The tilting head of a drone's gas sensor needs its rear half, 10,000 a year, for use in rain. From the middle of the tilt axis, x left, y aft, z up, in mm: the front half meets it at y = 0, up to 62 wide and from z = -28.5 to 31, with 2 mm screws at (18, 23), (18, -20) and (-18, -20), driven from behind. Both halves close round a motor disc, 20 across, at x = -22.4 to -25.9, and a bearing, 16 across, at x = 21.4 to 26.4; both are glued into the front half. A silicone bead seals the seam. Fixed hubs up to 21 across reach in from the sides. A circuit board fills x -19 to 14 and z -12 to 27 at y = 15. A 21 g balance weight ends at y = 10.3, with screws at x = ±7, z = -20.3. A fixed wall stands 37.6 behind the axis. A fixed lug on the left, 11.3 to 13.9 from the axis and 233° to 247° from straight ahead over the top, must stop the head at 30° up and let it tilt to 90° down.

The fixed wall sets the outline. A plain box 31 mm high and 27 deep would swing its corner at 41 mm and hit it. The back therefore tapers in two steps, and its farthest corner reaches only about 34.5 mm. It is still deep enough for the board.

The shell is PC-ABS, injection moulded in a straight pull, with 1.5 mm walls. Near each side a 2.2 mm web carries half of a seat, 20.1 mm for the motor disc and 16.06 for the bearing. Both seats are slightly wide and don't grip; the glue in the front half holds disc and bearing. Flanges join the webs to the side walls, so rain that enters round the hubs stays in those pockets and runs out again. For this the seam's silicone bead must also run along the flanges and webs and round both seats.

On the left a curved slot lets the lug pass; its end meets the lug at 30° up.

Three screw wells of 4.4 mm reach from the back to a 1.5 mm seat at the seam. Two posts begin at y = 10.3 and hold the balance weight.

The model, in CadQuery:

```python
"""Pod rear shell."""

import math
import cadquery as cq

WALL = 1.5
THIN = 1.2
PILOT, CLEAR, WELL, BOSS = 1.6, 2.3, 4.4, 4.2  # for 2 mm thread-forming screws
PANCAKE_D = 21
PANCAKE_ROTOR_D = 20
POD_RANGE = (-90, 30)
STOP_PLAY = 0.2  # degrees from the end of a range to its lug
IDLER_D = 16
POD_X = 31
POD_BACK = 27
POD_WAIST = [(24, -28.5, 2), (POD_X, -21, 2), (POD_X, 22, 2), (23.5, 31, 2)]
POD_HIP = [(23.5, -28, 2), (30.6, -20.5, 2), (30.6, 21.5, 2), (23, 30.6, 2)]
POD_TAIL = [(20, -15, 2), (26, -8.7, 2), (26, 10.5, 2), (20, 17.7, 2)]
POD_SCREWS = [(18, 23), (-18, -20), (18, -20)]
WEIGHT, WEIGHT_Y, WEIGHT_Z, WEIGHT_SCREWS = (26, 12, 8), 2.3, -20.3, (-7, 7)  # it brings the head's centre of mass onto the tilt axis
POD_STOP, POD_STOP_HALF = 240, 7  # degrees from the nose over the top
POD_WEB_X, POD_POCKETS = (23.6, 25.8), (14.6, 11.3)  # the webs' faces, and half the height of the pockets behind the left and right pivots


def tan(degrees):
    return math.tan(math.radians(degrees))


def outline(corners, y):
    """A closed wire at y through corners (x, z, radius), listed anticlockwise."""
    points = [cq.Vector(u, v) for u, v, _ in corners]
    path = cq.Workplane("XZ", origin=(0, y, 0))
    for k, point in enumerate(points):
        radius = corners[k][2]
        back = (points[k - 1] - point).normalized()
        on = (points[(k + 1) % len(points)] - point).normalized()
        half = back.getAngle(on) / 2
        run = radius / math.tan(half)
        start = point + back * run
        path = path.lineTo(start.x, start.y) if k else path.moveTo(start.x, start.y)
        if radius:
            crest = point + (back + on).normalized() * (radius / math.sin(half) - radius)
            end = point + on * run
            path = path.threePointArc((crest.x, crest.y), (end.x, end.y))
    return path.close().val()


def inset(corners, by):
    """The same corners with every side moved inward."""
    points, moved = [cq.Vector(u, v) for u, v, _ in corners], []
    for k, point in enumerate(points):
        a, b = (point - points[k - 1]).normalized(), (points[(k + 1) % len(points)] - point).normalized()
        place = point + cq.Vector(-a.y - b.y, a.x + b.x) * (by / (1 + a.dot(b)))
        radius = corners[k][2] and max(corners[k][2] - math.copysign(1, a.cross(b).z) * by, 0.3)
        moved.append((place.x, place.y, radius))
    return moved


def flipped(corners):
    return [(-u, v, r) for u, v, r in reversed(corners)]


def both(half):
    return half + flipped(half)


def stack(*levels):
    """A straight-sided loft through levels (y, corners)."""
    return cq.Workplane(obj=cq.Solid.makeLoft([outline(corners, y) for y, corners in levels], True))


def turned(steps, at):
    """A solid of revolution through steps (diameter, height), rising aft."""
    section = [(0, steps[0][1]), *[(d / 2, y) for d, y in steps], (0, steps[-1][1])]
    return cq.Workplane("XY", origin=at).polyline(section).close().revolve(360, (0, 0, 0), (0, 1, 0))


def peg(at, d, length, draft=0):
    return turned([(d, 0), (d - 2 * length * tan(draft), length)], at)


def pilot(at, depth, d=PILOT):
    """A cored hole with a lead-in, for a thread-forming screw."""
    return turned([(d + 0.5, -0.05), (d, 0.3), (d - 0.1, depth)], at)


def counterbore(seat, depth, grip, well=WELL, clear=CLEAR, draft=1):
    """A screw's well, rising aft from its seat, and its clearance hole."""
    return turned([(clear, -grip), (clear, 0), (well, 0), (well + 2 * depth * tan(draft), depth)], seat)


def pod_rear_body(wall=0):
    return stack(
        (-0.01 * bool(wall), inset(both(POD_WAIST), wall)),
        (16 - wall / 3, inset(both(POD_HIP), wall)),
        (POD_BACK - wall, inset(both(POD_TAIL), wall * 0.6)),
    )


def pod_webs():
    """Webs that carry the tilt motor's rotor and the bearing. Their flanges meet the side walls, so that rain at the pivots runs out again."""
    (inside, outside), (left, right) = POD_WEB_X, POD_POCKETS
    channel = lambda z: [(inside, -z - THIN, 0.5), (POD_X, -z - THIN, 0), (POD_X, -z, 0), (outside, -z, 0.8), (outside, z, 0.8), (POD_X, z, 0), (POD_X, z + THIN, 0), (inside, z + THIN, 0.5)]
    return [stack((-0.1, corners), (30, inset(corners, 30.1 * tan(-0.6)))) for corners in (channel(left), flipped(channel(right)))]


def pod_stop_slot():
    """The fixed lug on the left runs in it."""
    half = POD_STOP_HALF + STOP_PLAY
    start, end = POD_STOP - POD_RANGE[1] - half, POD_STOP - POD_RANGE[0] + half
    return (
        cq.Workplane("XY")
        .polyline([(28, -14.4), (60, -14.4), (60, -10), (28, -10)])
        .close()
        .revolve(end - start, (0, 0, 0), (-1, 0, 0))
        .rotate((0, 0, 0), (-1, 0, 0), start)
    )


def pod_seats():
    return [
        cq.Workplane("YZ", origin=(-22, 0, 0)).circle((PANCAKE_ROTOR_D + 0.1) / 2).extrude(-5),
        cq.Workplane("YZ", origin=(22, 0, 0)).circle((IDLER_D + 0.06) / 2).extrude(5),
        cq.Workplane("YZ", origin=(28, 0, 0)).circle((PANCAKE_D + 1.2) / 2).extrude(5),
        cq.Workplane("YZ", origin=(-28, 0, 0)).circle((PANCAKE_D + 1.2) / 2).extrude(-5),
        pod_stop_slot(),
    ]


room = pod_rear_body(WALL)
for web in pod_webs():
    room = room.cut(web)
for x, z in POD_SCREWS:
    room = room.cut(peg((x, -0.1, z), WELL + 2.4, 30, -1))
for x in WEIGHT_SCREWS:
    room = room.cut(peg((x, WEIGHT_Y + WEIGHT[2], WEIGHT_Z), BOSS, 20, -0.6))

part = pod_rear_body().cut(room)
for seat in pod_seats():
    part = part.cut(seat)
for x, z in POD_SCREWS:
    part = part.cut(counterbore((x, WALL, z), 28, 2))
for x in WEIGHT_SCREWS:
    part = part.cut(pilot((x, WEIGHT_Y + WEIGHT[2], WEIGHT_Z), 7))

result = part
```
